A laser scanner looks out just above a deck in a robot's waist, while its body hangs below through a hole.

What the holder meets, measured from the scanner's upright axis and the deck's underside:
- scanner: 70 mm across, 190 g, its base 22 mm below the deck; three M3 threads in the base on a 40 mm circle, one of them straight behind the axis;
- its lead, 3.5 mm thick, leaves the base straight downward, 30 mm in front of the axis;
- deck: a 72 mm hole for the scanner, and one M4 nut 53 mm to each side.

The scanning plane must lie parallel to the deck. The robot brakes at 1 m/s², indoors. Folding tools have an inside radius of 2 mm. Make 1,000 a year.

The load is only 1.9 N, so the shape is about holding the scanner level and leaving it accessible. One strip of 2 mm aluminium 5052, laser-cut and folded four times, makes a hanging cradle: two ears under the deck, two legs and a floor.

The floor's upper face lies 22 mm below the ears' upper faces. The legs stand 78 mm apart inside, 4 mm clear of the scanner on each side, which also keeps the bend radius away from its base. Front and back stay open, and the floor ends 26 mm in front of the axis, so the lead passes 2 mm clear of its edge.

Level depends on the two legs being equal. A difference of 0.3 mm over their 80 mm spacing tips the plane by 0.2°. So both sides are folded alike, the ears first and then the legs.

The strip is 52 mm wide, which leaves 4 mm of metal behind the rear screw's hole. The ears have 4.5 mm holes and the floor 3.4 mm ones, all screwed from below. Bare aluminium is enough indoors.

The part in OpenSCAD (millimetres):

```openscad
/*
Scanner bracket, as it hangs in the robot: z is the height over the ground, and the front is toward -y.
The scanner's axis stands at x = 0, y = -64. The deck's underside is at z = 311, its upper face at SLOT_BOTTOM.
*/

$fn = 96;

SLOT_BOTTOM = 313;
SHEET = 2;
BEND_R = 2;
SCANNER_Y = -64;
SCANNER_D = 70;
SCANNER_SEAT = 289;
SCANNER_PCD = 40;
SCANNER_SCREW_X = 53;

eps = 0.5;

function polar(r, angle) = [r * cos(angle), r * sin(angle)];

function way(a, b) = (b - a) / norm(b - a);
function left_of(v) = [-v.y, v.x];

// A right-angled bend at p, from way a to way b, on the left (s = 1) or right (s = -1) of the middle line.
function bend(p, a, b, s, t) =
    let (
        turn = sign(a.x * b.y - a.y * b.x),
        r = BEND_R + t / 2 - s * turn * t / 2,
        centre = p + (b - a) * (BEND_R + t / 2),
        steps = $fn / 4
    )
    [for (i = [0 : steps]) centre + r * (a * sin(90 * i / steps) - b * cos(90 * i / steps))];

// One side of the sheet, from the first point to the last.
function side(points, s, t) =
    let (
        n = len(points),
        ways = [for (k = [0 : n - 2]) way(points[k], points[k + 1])]
    )
    concat(
        [points[0] + left_of(ways[0]) * s * t / 2],
        [for (k = [1 : n - 2]) each bend(points[k], ways[k - 1], ways[k], s, t)],
        [points[n - 1] + left_of(ways[n - 2]) * s * t / 2]
    );

function reversed(list) = [for (i = [len(list) - 1 : -1 : 0]) list[i]];

// A strip of sheet bent at right angles along a middle line in x and z, as wide as given about y = 0.
module folded(width, points, t = SHEET) {
    rotate([90, 0, 0])
        linear_extrude(height = width, center = true)
            polygon(concat(side(points, 1, t), reversed(side(points, -1, t))));
}

// Round holes, each upward from its spot at height z.
module pierce(d, spots, z, deep = SHEET) {
    for (p = spots)
        translate([p.x, p.y, z - eps])
            cylinder(d = d, h = deep + 2 * eps);
}

SCANNER_SCREWS = [for (a = [90, 210, 330]) [0, SCANNER_Y] + polar(SCANNER_PCD / 2, a)];
SCANNER_EARS = [for (s = [-1, 1]) [s * SCANNER_SCREW_X, SCANNER_Y]];

top = SLOT_BOTTOM - 1.5 * SHEET;
low = SCANNER_SEAT - SHEET / 2;
leg = SCANNER_D / 2 + 5;
tip = SCANNER_SCREW_X + 8;

module bracket() {
    difference() {
        translate([0, SCANNER_Y, 0])
            folded(52, [[-tip, top], [-leg, top], [-leg, low], [leg, low], [leg, top], [tip, top]]);
        pierce(3.4, SCANNER_SCREWS, low - SHEET / 2);
        pierce(4.5, SCANNER_EARS, top - SHEET / 2);
    }
}

bracket();
```
